- Job: a track for a steel roller on the face of a carbon leaf spring, which the roller bends at each step.
- Datum: ankle axis; distances run up along the leaves.
- Leaves: 20 mm wide, lower ends at 19.5 mm.
- Roller: 13 mm across and 8 wide, hardened, with edges broken by 0.3. It runs on the leaves' centre line and touches from 24.5 to about 30 mm up.
- The roller's arm stands beside it, 0.2 mm from its end face, and reaches up to 1.7 mm past its rim.
- The ankle's fork: on the side away from the arm, its cheek stands 4.5 mm from the leaves' centre line. Its floor lies 34.9 mm up at the shoe's face, with R4 between floor and cheek.
- Force: 4.6 kN at full travel, 5.4 kN at the stop.
- Dry, with a little grease; 10 a year.

A roller on bare carbon would crush the fibres along a line. With 5.4 kN on 7.4 mm of line contact, the pressure reaches about 2,030 MPa (0.418 √(F·E / L·R)). Only hardened steel stands that, so the shoe is O1, milled, hardened and ground.

It is 14 mm long, from 20 to 34 mm up the leaves, so the contact keeps at least 4 mm from either end. Under it the same force spreads over 8 x 14 mm less the corners, a mean of 52 MPa on the carbon. But it doesn't spread evenly: at the stop the roller bears 4.2 mm from the upper end, where the pressure peaks at about 125 MPa (2F / (3 · 4.2 · 8) gives 107, and the rounded corners add the rest). Carbon stands only some 150 to 200 MPa across its fibres. A shoe that ended at 32 mm would be too short: the roller would bear only 2.2 mm from its end, and the peak would reach about 200 MPa. The width equals the roller's, which keeps the shoe out of the arm's path. The 5 mm thickness holds the leaves behind the arm, which reaches only 1.7 mm past the roller. The upper end stays 0.9 mm below the fork's floor. Corners are R3, which clears the fork's R4 by 0.5 mm, where R1 would run into it; all four are alike, so the shoe can be glued on either way up. Glue is enough to hold it, because the roller always presses it on.

The part in FreeCAD (millimetres):

```python
"""Spring shoe."""

import FreeCAD as App
import Part
from FreeCAD import Vector

SHOE = dict(t=5, y=(20, 34))  # it reaches 4 mm past the roller's contact at either end
ROLLER = dict(w=8)  # on a dry bush, centred on the leaves

y0, y1 = SHOE["y"]
shoe = Part.makeBox(ROLLER["w"], y1 - y0, SHOE["t"], Vector(-ROLLER["w"] / 2, y0, 0))
uprights = [e for e in shoe.Edges if e.BoundBox.ZLength > SHOE["t"] / 2]
result = shoe.makeFillet(3, uprights)  # its corners clear the blend in the ankle's fork

Part.show(result)
```
